- An air-bearing pad that carries a carriage along a lapped granite beam.
- Datum: the pad's axis on the granite face.
- Load: up to 790 N. Air: 0.5 MPa.
- Jet: a bought insert, 3 mm in diameter and 3 mm long with a 0.15 mm orifice, opens at the centre of the face.
- Air fitting: M5 stud 4.5 mm long, axis 5.5 mm above the granite. Its gasket needs a flat 8 mm across.
- Back: a hardened seat of 16 mm diameter, on which the pad pivots. A retaining fork lies on the pad's back, 8.5 mm above the seat's base, with an M3 screw 12 mm from the axis, opposite the fitting.
- Room: 80 mm in diameter. A mounting plate lies 22 mm above the granite; fork and screw take 2.4 mm of that.
- The film is a few micrometres thick.
- 200 a year.

Lift sets the diameter. Fed by the central jet alone, a 60 mm pad lifts about 235 N. A ring groove at three quarters of the radius spreads the pressure and raises this to 0.5 × π(30² − 22.5²) / (2 ln(30 / 22.5)) = 1,075 N. A 50 mm pad would reach only 750 N. A cross of grooves leads air from the jet to the ring. All are just 0.09 mm deep, since a larger air volume makes a pad hammer.

The pad is turned from 6061 bar and engraved, then hard anodised and lapped, for a flat face that survives a touch.

Its 18 mm height is a stack: 3.4 mm under the air gallery, the 4.2 mm gallery, a 1.9 mm web and the 8.5 mm seat bore. That leaves 4 mm to the mounting plate. A small flat, milled 0.8 mm deep on the rim, seals the gasket.

CAD program (build123d, mm):

```python
"""X pad."""

import math
from build123d import *

UP = (0, 0, 1)
DOWN = (0, 0, -1)
FRONT = (1, 0, 0)
REAR = (-1, 0, 0)
ON_FLOOR, HANGING = (Align.CENTER, Align.CENTER, Align.MIN), (Align.CENTER, Align.CENTER, Align.MAX)
SIDES = (-1, 1)


def frame(origin, z, x=None):
    """A place whose z points the given way."""
    return Location(Plane(origin=origin, z_dir=z, x_dir=x))


def sunk(places, depth):
    return [p * Pos(0, 0, -depth) for p in places]


def tan(degrees):
    return math.tan(math.radians(degrees))


PITCH = {2: 0.4, 3: 0.5, 4: 0.7, 5: 0.8, 6: 1, 8: 1.25, 10: 1.5, 12: 1.75, 20: 2.5, 24: 3}
LEAD_IN = 0.4
SPRING_T = 0.76
PAD_H = 18
X_PAD_D = 60
PAD_BORE, PAD_POCKET, PORT_M, PORT_Z, PORT_DEPTH, GALLERY_D, GALLERY_LONGEST = 16.2, 8.5, 5, 5.5, 6, 4.2, 58.7
PORT_FLAT, PORT_FLAT_H = 0.8, 10  # the face on which the tee's gasket seals
JET_D = 3
JET_GLUE = 0.1
GROOVE_SHARE = 0.75
GROOVE = 0.09
KEEPER_SCREW = Pos(-12, 0, SPRING_T)


def drill(d, depth, places):
    with Locations(*places):
        Cylinder(d / 2, depth, align=HANGING, mode=Mode.SUBTRACT)


def bore(d, depth, places):
    """A fitting hole with a lead-in chamfer."""
    drill(d, depth, places)
    with Locations(*places):
        Cone(d / 2, d / 2 + LEAD_IN, LEAD_IN, align=HANGING, mode=Mode.SUBTRACT)


def tap(m, depth, places):
    """Blind threads, drilled three pitches deeper."""
    drill(m, depth, places)
    drill(round(m - PITCH[m] + 0.01, 1), depth + 3 * PITCH[m], places)


def path(points, radii):
    """The edges of a line through points whose inner corners are rounded."""
    points, edges = [Vector(*p) for p in points], []
    last = points[0]
    for before, corner, after, r in zip(points, points[1:], points[2:], radii):
        a, b = (before - corner).normalized(), (after - corner).normalized()
        half = math.radians(a.get_angle(b)) / 2
        start, stop = corner + a * (r / math.tan(half)), corner + b * (r / math.tan(half))
        if (start - last).length > 1e-6:
            edges.append(Edge.make_line(last, start))
        if r:
            edges.append(Edge.make_three_point_arc(start, corner + (a + b).normalized() * (r / math.sin(half) - r), stop))
        last = stop
    return edges + ([Edge.make_line(last, points[-1])] if (points[-1] - last).length > 1e-6 else [])


def outline(points, radii, plane=Plane.XY):
    """A closed face through points, with a radius at each of them."""
    start = (Vector(*points[0]) + Vector(*points[-1])) / 2
    face = Face(Wire(path([tuple(start), *points, tuple(start)], radii)))
    return plane * (face if face.normal_at().Z > 0 else -face)


def box(xs, ys, r=0, plane=Plane.XY):
    return outline([(xs[0], ys[0]), (xs[1], ys[0]), (xs[1], ys[1]), (xs[0], ys[1])], [r] * 4, plane)


def both(half):
    return -half, half


def turned(points):
    """Half the section of a round piece on z, as (radius, height)."""
    return outline(points, [0] * len(points), Plane.XZ)


def grooves(r, straight, deep=GROOVE):
    """V grooves in the face: a ring of radius r, drawn out by a straight to each side, and a cross."""
    def vee(middle, plane):
        return outline([(middle - 2 * deep, -deep), (middle + 2 * deep, -deep), (middle, deep)], [0] * 3, plane)
    extrude(vee(0, Plane.YZ), r + straight, both=True, mode=Mode.SUBTRACT)
    extrude(vee(0, Plane.XZ), r, both=True, mode=Mode.SUBTRACT)
    if not straight:
        revolve(vee(r, Plane.XZ.rotated((0, 0, 45))), mode=Mode.SUBTRACT)
    for s in SIDES if straight else ():
        revolve(vee(-s * r, Plane.YZ.offset(s * straight)), Axis((s * straight, 0, 0), UP), 180, mode=Mode.SUBTRACT)
        extrude(vee(s * r, Plane.YZ), straight, both=True, mode=Mode.SUBTRACT)


def air_passages(reach, high):
    """The ball seat's bore, the keeper's thread, the port and gallery, and the jet's seat in the middle of the lapped face."""
    port, gallery = [frame((reach, 0, PORT_Z), FRONT)], min(reach + 1, GALLERY_LONGEST)
    bore(PAD_BORE, PAD_POCKET, [Pos(0, 0, high)])
    tap(3, 6.5, sunk([KEEPER_SCREW], SPRING_T - high))
    drill(PORT_M, PORT_DEPTH, port)
    drill(GALLERY_D, gallery, port)
    with Locations(frame((reach - gallery, 0, PORT_Z), REAR)):
        Cone(GALLERY_D / 2, 0, GALLERY_D / 2 / tan(59), align=ON_FLOOR, mode=Mode.SUBTRACT)
    drill(JET_D + JET_GLUE, PORT_Z, [frame((0, 0, 0), DOWN)])


d = X_PAD_D
high = PAD_H
groove = GROOVE

r = d / 2
with BuildPart() as part:
    revolve(turned([(0, 0), (r - 0.3, 0), (r, 0.3), (r, high - 3), (r - 3, high), (0, high)]))
    extrude(box((r - PORT_FLAT, r + 1), both(r)), PORT_FLAT_H, mode=Mode.SUBTRACT)
    air_passages(r - PORT_FLAT, high)
    grooves(GROOVE_SHARE * r, 0, groove)

result = part.part
```
